This shaft takes torque from a belt pulley, through a hollow pivot, to the pinion that turns a mixer drum.

Positions along the shaft, from the drum's axis:
- Pinion: 301 to 330 mm, bore 15 mm.
- Two sealed ball bearings, 15 × 32 × 9 mm, in the pivot: 334 to 343 mm and 422 to 431 mm. Between them the pivot's bore is 32 mm.
- Pulley hub: 437 to 463 mm, bore 15 mm.
- Pinion and pulley have keyways for 5 × 5 mm keys that stand 2 mm proud of the shaft. Both must come off for service. Shim rings fill the gaps to the bearings.
- Speed 290 rpm, torque 8.6 Nm.
- Side loads: 300 N at the middle of the pinion, 300 N at the middle of the pulley.
- Damp and dusty at the ends.
- Annual need: 20,000.

Both loads overhang their bearings by about 23 mm, so the shaft bends with 7 Nm at each seat. At 15 mm diameter that is 21 MPa, little for C45. The bearings' bore sets the size, not strength.

I turn the shaft 169 mm long. Between the bearings it is 18 mm thick, which gives each inner ring a shoulder to sit against. The seats are ground to 15.005 mm for a light press fit. Outside them the shaft drops to 14.97 mm, so bearings, pinion and pulley slide over the ends.

Two milled keyways, 20 mm long and 3 mm deep, lie at the middle of pinion and pulley. The torque presses on each key with 8.6/0.0075 = 1,150 N, or about 38 MPa over its straight flank. Just outside pinion and pulley, grooves 1.1 mm wide take retaining rings, so both come off without a press. The shaft is blackened, which leaves the ground fits their size.

CAD program (CadQuery, mm):

```python
"""Pinion shaft."""

import cadquery as cq

PIVOT_X = 331
TRUNNION_LIP = 3
EDGE = 1  # twice the chamfer on the shaft's ends
SMALL_BEARING = (15, 32, 9)
PINION_X = (301, 330)
SHAFT_D, SHAFT_MIDDLE, SHAFT_X, SHAFT_PLAY = 15, 18, (297.5, 466.5), 0.03
SHAFT_BEARINGS = (PIVOT_X + TRUNNION_LIP, 422)
SHAFT_CLIP = (14.3, 1.1)  # DIN 471 groove for 15
KEY = 5
KEY_L = 20
KEY_DEPTH = 3
BELT_X = 450
INSERT_L = 26


def tube(d, bore, length):
    return cq.Workplane("XY").circle(d / 2).circle(bore / 2).extrude(length)


def turned(*steps):
    """A stepped shaft along z, from (diameter, from, to) of each step, with both ends chamfered."""
    part = cq.Workplane("XY")
    for d, start, end in steps:
        part = part.union(cq.Workplane("XY", origin=(0, 0, start)).circle(d / 2).extrude(end - start))
    return part.faces("<Z or >Z").edges().chamfer(EDGE / 2)


INNER_SEAT, OUTER_SEAT = [(x, x + SMALL_BEARING[2]) for x in SHAFT_BEARINGS]
SHAFT_STEPS = ((SHAFT_D - SHAFT_PLAY, SHAFT_X[0], INNER_SEAT[0]), (SHAFT_D + 0.005, *INNER_SEAT), (SHAFT_MIDDLE, INNER_SEAT[1], OUTER_SEAT[0]),
               (SHAFT_D + 0.005, *OUTER_SEAT), (SHAFT_D - SHAFT_PLAY, OUTER_SEAT[1], SHAFT_X[1]))
SHAFT_GROOVES = PINION_X[0] - SHAFT_CLIP[1], BELT_X + INSERT_L / 2
KEY_X = sum(PINION_X) / 2, BELT_X

shaft = turned(*SHAFT_STEPS)
for z in SHAFT_GROOVES:
    shaft = shaft.cut(tube(SHAFT_MIDDLE, *SHAFT_CLIP).translate((0, 0, z)))
keyways = (
    cq.Workplane("YZ")
    .workplane(offset=SHAFT_D / 2 - KEY_DEPTH)
    .pushPoints([(0, z) for z in KEY_X])
    .slot2D(KEY_L, KEY, 90)
    .extrude(KEY)
)
shaft = shaft.cut(keyways)

result = shaft
```
